- Lets the fork at the top of a cylinder's rod turn freely about the rod. Datum: the face that meets the upper thrust race.
- Below the datum, the rod's end holds two needle bearings for a 20 mm shaft without inner rings. Races and bearings together take 38 mm.
- Under them a self-locking slotted M20 x 1 nut, 9.6 mm high, sets 0.03 mm of end play.
- Just above the datum, a 4 mm wide lip seal runs on a 35 mm diameter.
- Further up, the fork has an M27 x 2 thread, 32 mm long, open at the top. An M8 grease nipple must be reached there and feed the gap between the bearings, 19 mm below the datum.
- Load: 12.3 kN push or pull.
- Dust and splashes. 240 a year.

Needles need a hard track and threads a tough core, so I use 16MnCr5: turned, case-hardened only along the bearing length and seal track, then ground to 19.995 mm.

A 35 mm collar, 13 mm thick, does three jobs. Its lower face takes the push, its rim carries the seal, and its upper 6 mm has two flats 30 mm apart for a thin spanner, 5 mm at most, since the fork closes over it. Above it stands a 32 mm nose for the fork, threaded M27 x 2 beyond a 5 mm relief. Below the bearings, 11 mm of M20 x 1 carries the nut, which takes the pull.

Relief grooves with 1 mm radii end the ground length and the M27 thread.

Grease enters at the top through a 6.8 mm hole and leaves by a 2.5 mm cross hole, 19 mm below the datum. The weakest section in a pull is the 19 mm relief under the collar: 12.3 kN on about 247 mm² gives 50 MPa.

The model, in build123d:

```python
"""Swivel stud."""

import math
from collections import namedtuple
from build123d import *

tan = lambda degrees: math.tan(math.radians(degrees))
PX = (1, 0, 0)
PZ = (0, 0, 1)
BOTH = (1, -1)
PITCH = {3: 0.5, 4: 0.7, 5: 0.8, 6: 1, 8: 1.25, 10: 1.5, 12: 1.75, 16: 2}  # ISO 261, coarse
LEAD_IN = 0.5
RELIEF_R = 1
DRILL_POINT = 140
Holes = namedtuple("Holes", "kind d depth way at blind head sunk cone pitch", defaults=(False, 0, 0, 0, 0))
Turned = namedtuple("Turned", "outside inside grooves recesses reliefs threads", defaults=((),) * 5)
PIN_D, PIN_UNDER = 20, 0.005  # the bearing length is ground h5, as its needles ask
PIN_FIT = PIN_D - PIN_UNDER
THRUST_T = 4
NIPPLE_TAP, GREASE_HOLE = 8, 2.5  # grease goes down the stud's axis and out between its two bearings


def grease_way(thread, top, outlet):
    """The nipple's thread, its core drill run on down the axis, and a cross hole at z = outlet."""
    seat = Holes("tap", thread, NIPPLE_TAP, PZ, [(0, 0, top)])
    return [seat, Holes("drill", round(thread - PITCH[thread] + 0.01, 1), top - outlet + 2, PZ, seat.at, True), Holes("drill", GREASE_HOLE, PIN_D / 2, PX, [(PIN_FIT / 2, 0, outlet)])]


ROD_FORK_SLOT = 58
ROD_FORK_L = 90
STUD_THREAD = 27
STUD_PITCH = 2


def facing(point, way, x=None):
    return Location(Plane(point, x_dir=x, z_dir=way))


COLLAR_D = 35
COLLAR_AF = 30
COLLAR_T = 13
COLLAR_FLAT_H = 6
SWIVEL_L = 30
SWIVEL_PLAY = 0.03
STUD_GRIP, STUD_TAIL, STUD_NOSE = 2 * THRUST_T + SWIVEL_L + SWIVEL_PLAY, 12, ROD_FORK_L - ROD_FORK_SLOT
STUD = Turned([(PIN_D, -STUD_GRIP - STUD_TAIL, -STUD_GRIP, 1), (PIN_FIT, -STUD_GRIP, 0, 0), (COLLAR_D, 0, COLLAR_T, 0.5), (STUD_THREAD, COLLAR_T, COLLAR_T + STUD_NOSE, 1.5)],
              reliefs=[(PIN_D - 1.6, -STUD_GRIP - 1, 2 - STUD_GRIP), (PIN_D - 1, -3, 0), (STUD_THREAD - 3, COLLAR_T, COLLAR_T + 5)],
              threads=[(PIN_D, 1, -STUD_GRIP - STUD_TAIL, -STUD_GRIP - 1, True), (STUD_THREAD, STUD_PITCH, COLLAR_T + 5, COLLAR_T + STUD_NOSE, True)])
STUD_HOLES = grease_way(8, COLLAR_T + STUD_NOSE, -THRUST_T - SWIVEL_L / 2)


def steps_outline(steps, inside=False):
    """(radius, z) along the steps of a turned face, each outside corner chamfered."""
    out, way = [], -1 if inside else 1
    for k, (d, z0, z1, edge) in enumerate(steps):
        for near, z, into in ((k - 1, z0, 1), (k + 1, z1, -1)):
            rise = way * (d - steps[near][0]) / 2 if 0 <= near < len(steps) else edge
            c = max(min(edge, rise), 0)
            out += [(d / 2 - way * c, z), (d / 2, z + into * c)][::into]
    return out


def revolved(outline, mode=Mode.ADD):
    corners = [p for k, p in enumerate(outline) if math.dist(p, outline[k - 1]) > 1e-6]
    with BuildSketch(Plane.XZ) as half:
        Polygon(*corners, align=None)
    return revolve(half.sketch, Axis.Z, mode=mode)


def band(bore, d, z0, z1, mode=Mode.ADD):
    return revolved([(bore / 2, z0), (d / 2, z0), (d / 2, z1), (bore / 2, z1)], mode)


def turned(sizes):
    ends = [(0, sizes.outside[0][1]), (0, sizes.outside[-1][2])]
    revolved(steps_outline(sizes.outside) + (steps_outline(sizes.inside, True) or ends)[::-1])
    for d, z0, z1 in sizes.grooves:
        band(d, 200, z0, z1, Mode.SUBTRACT)
    for d, z0, z1 in sizes.reliefs:
        revolve(Plane.XZ * rounded([(d / 2, z0, RELIEF_R), (100, z0), (100, z1), (d / 2, z1, RELIEF_R)]), Axis.Z, mode=Mode.SUBTRACT)
    for d, z0, z1 in sizes.recesses:
        band(0, d, z0, z1, Mode.SUBTRACT)


def core_drill(holes):
    """A tapped hole's drill, and how deep its full diameter goes when the hole is blind."""
    pitch = holes.pitch or PITCH[holes.d]
    return round(holes.d - pitch + 0.01, 1), holes.depth + 3 * pitch


def drilled(*sets):
    for holes in sets:
        r, deep = holes.d / 2, holes.depth
        if holes.head:
            outline = [(holes.head / 2, 0), (holes.head / 2, -holes.sunk), (r, -holes.sunk)]
        elif holes.cone:
            outline = [(holes.cone / 2, 0), (r, r - holes.cone / 2)]
        elif holes.kind in ("ream", "bore"):
            outline = [(r + LEAD_IN, 0), (r, -LEAD_IN)]
        else:
            outline = [(r, 0)]
        if holes.blind and holes.kind != "tap":
            outline += [(r, -deep), (0, -deep - r / tan(DRILL_POINT / 2))]
        elif holes.blind:
            core, drill_deep = core_drill(holes)
            outline += [(r, -deep), (core / 2, -deep), (core / 2, -drill_deep), (0, -drill_deep - core / 2 / tan(DRILL_POINT / 2))]
        else:
            outline += [(r, -deep), (0, -deep)]
        with BuildPart(mode=Mode.PRIVATE) as tool:
            revolved([(0, 0), *outline])
        with Locations(*[facing(p, holes.way) for p in holes.at]):
            add(tool.part, mode=Mode.SUBTRACT)


def rounded(corners):
    """A face from corners (x, y) or (x, y, radius)."""
    with BuildSketch(mode=Mode.PRIVATE) as outline:
        Polygon(*[c[:2] for c in corners], align=None)
        for x, y, r in (c for c in corners if len(c) > 2 and c[2]):
            fillet(outline.vertices().sort_by_distance((x, y, 0))[0], r)
    face = outline.face()
    return face if face.normal_at().Z > 0 else -face


with BuildPart() as stud:
    turned(STUD)
    root = COLLAR_T - COLLAR_FLAT_H
    for s in BOTH:
        flat = [(s * COLLAR_AF / 2, root, RELIEF_R), (s * COLLAR_D, root), (s * COLLAR_D, COLLAR_T), (s * COLLAR_AF / 2, COLLAR_T)]
        extrude(Plane.YZ * rounded(flat), COLLAR_D, both=True, mode=Mode.SUBTRACT)
    drilled(*STUD_HOLES)

result = stud.part
```
